Between a 6 mm motor can and its gearbox housing sits a piece that centres the housing, holds it on and passes its torque, 10.5 mN m in a jam, to the can. Distances run forward from the can's face, which has two 0.6 mm holes, 0.25 mm deep, 2.15 mm either side of the axis. Behind them, inside the can, a coil turns, at the nearest 0.6 mm behind the face. A 2.03 mm tube with a 2.9 mm head clamps the piece; the head's underside is at 0.4 mm, with a small tool radius. A 2 mm pinion hub turns between 0.8 and 1.95 mm, end play included. The housing has a 5.2 mm bore and a rim at 1.8 mm, from which four springy tabs, 56 degrees wide, reach back to 0.05 mm; each has a window 1.85 mm wide from 0.6 to 1.8 mm. A thin shim must be backed at 2.05 mm. Yearly need: 500,000.

Centring, latching and torque each get their own faces on one PA6 moulding. A 5.18 mm core enters the housing's bore with 0.02 mm play, and its front end backs the shim.

Four lugs rise to 5.44 mm, which gives a 0.12 mm catch behind the tabs' bore. A ramp 0.6 mm long lifts each tab on the way in, and the square rear face leaves 0.02 mm to the window's edge.

Between the tabs stand four blocks 33.5 degrees wide, with 0.25 degree on each side, so the tabs' flanks push on them and the lugs carry no torque. Two 0.55 mm pegs pass it to the can, at 2.4 N and about 10 MPa each.

A 3.0 mm bore clears the tube's head and the pinion. The 0.4 mm floor is clamped, and a 0.2 mm chamfer on its hole clears the radius under the head. The gate is on a peg, where its pip points through the can's hole and stays clear of the coil.

The part in OpenSCAD (millimetres):

```openscad
// Adapter. Collar on the motor's nose: its core centres the housing, ramped lugs catch the tabs, blocks take the ring's torque.
// z = 0 is the front end, which backs the shim; z runs back toward the can, whose face is at z = 2.05.

$fn = 96;
eps = 0.01;

BODY_D = 6.0;
SEAT_FIT = 0.02;
LEAD_IN = 0.05;
NECK_D = 2.0;
KEY_R = 2.15;
PEG_D = 0.55;
PEG_L = 0.2;
FLOOR_T = 0.4;
FLOOR_CHAMFER = 0.2;  // clears the turning radius under the head
BAND_L = 1.8;
SEAM = 0.1;
HOUSING_EDGE = 0.1;
SPIGOT_L = 0.25;  // the adapter's core enters the housing and centres it
ADAPTER_BORE = 3.0;
ADAPTER_L = BAND_L + SPIGOT_L;
LATCHES = 4;
TAB_BORE = 5.2;
BLOCK_ARC = 33.5;
BLOCK_D = 5.85;
WINDOW_L = 1.2;
LATCH_PLAY = 0.02;
CATCH_Z = WINDOW_L - LATCH_PLAY - BAND_L;
LUG_W = 1.3;
LUG_L = 0.8;
LUG_D = 5.44;
LUG_LAND = 0.2;

core_d = TAB_BORE - SEAT_FIT;
catch = ADAPTER_L + CATCH_Z;

// A cylinder from z0 to z1.
module rod(d, z0, z1) {
    translate([0, 0, z0])
        cylinder(d = d, h = z1 - z0);
}

// A sector of a ring, centred on +x.
module band_sector(arc, inner_d, length, outer_d = BODY_D) {
    rotate([0, 0, -arc / 2])
        rotate_extrude(angle = arc)
            translate([inner_d / 2, 0])
                square([(outer_d - inner_d) / 2, length]);
}

// A torque block, its two lower radial edges chamfered.
module block() {
    difference() {
        band_sector(BLOCK_ARC, ADAPTER_BORE, BAND_L - SEAM, BLOCK_D);
        for (side = [0, 1])
            mirror([0, side, 0])
                rotate([0, 0, BLOCK_ARC / 2])
                    rotate([90, 0, 90])
                        linear_extrude(BODY_D)
                            polygon([
                                [-HOUSING_EDGE - eps, -eps],
                                [eps, -eps],
                                [eps, HOUSING_EDGE + eps]
                            ]);
    }
}

// A ramped lug on +x, with its catch face on top.
module lug() {
    intersection() {
        rotate_extrude()
            polygon([
                [0, catch - LUG_L],
                [core_d / 2, catch - LUG_L],
                [LUG_D / 2, catch - LUG_LAND],
                [LUG_D / 2, catch],
                [0, catch]
            ]);
        translate([0, -LUG_W / 2, 0])
            cube([BODY_D, LUG_W, ADAPTER_L]);
    }
}

module adapter() {
    difference() {
        union() {
            // core, with a lead-in at its lower edge
            hull() {
                rod(core_d - 2 * LEAD_IN, 0, ADAPTER_L);
                rod(core_d, LEAD_IN, ADAPTER_L);
            }
            for (i = [0 : LATCHES - 1]) {
                rotate([0, 0, (i + 0.5) * 360 / LATCHES])
                    translate([0, 0, SPIGOT_L + SEAM])
                        block();
                rotate([0, 0, i * 360 / LATCHES])
                    lug();
            }
            for (x = [-KEY_R, KEY_R])
                translate([x, 0, 0])
                    rod(PEG_D, ADAPTER_L - eps, ADAPTER_L + PEG_L);
        }
        rod(ADAPTER_BORE, -eps, ADAPTER_L - FLOOR_T);
        rod(NECK_D, -eps, ADAPTER_L + eps);
        translate([0, 0, ADAPTER_L - FLOOR_T - eps])
            cylinder(
                h = FLOOR_CHAMFER + 2 * eps,
                r1 = NECK_D / 2 + FLOOR_CHAMFER + eps,
                r2 = NECK_D / 2 - eps
            );
    }
}

adapter();
```
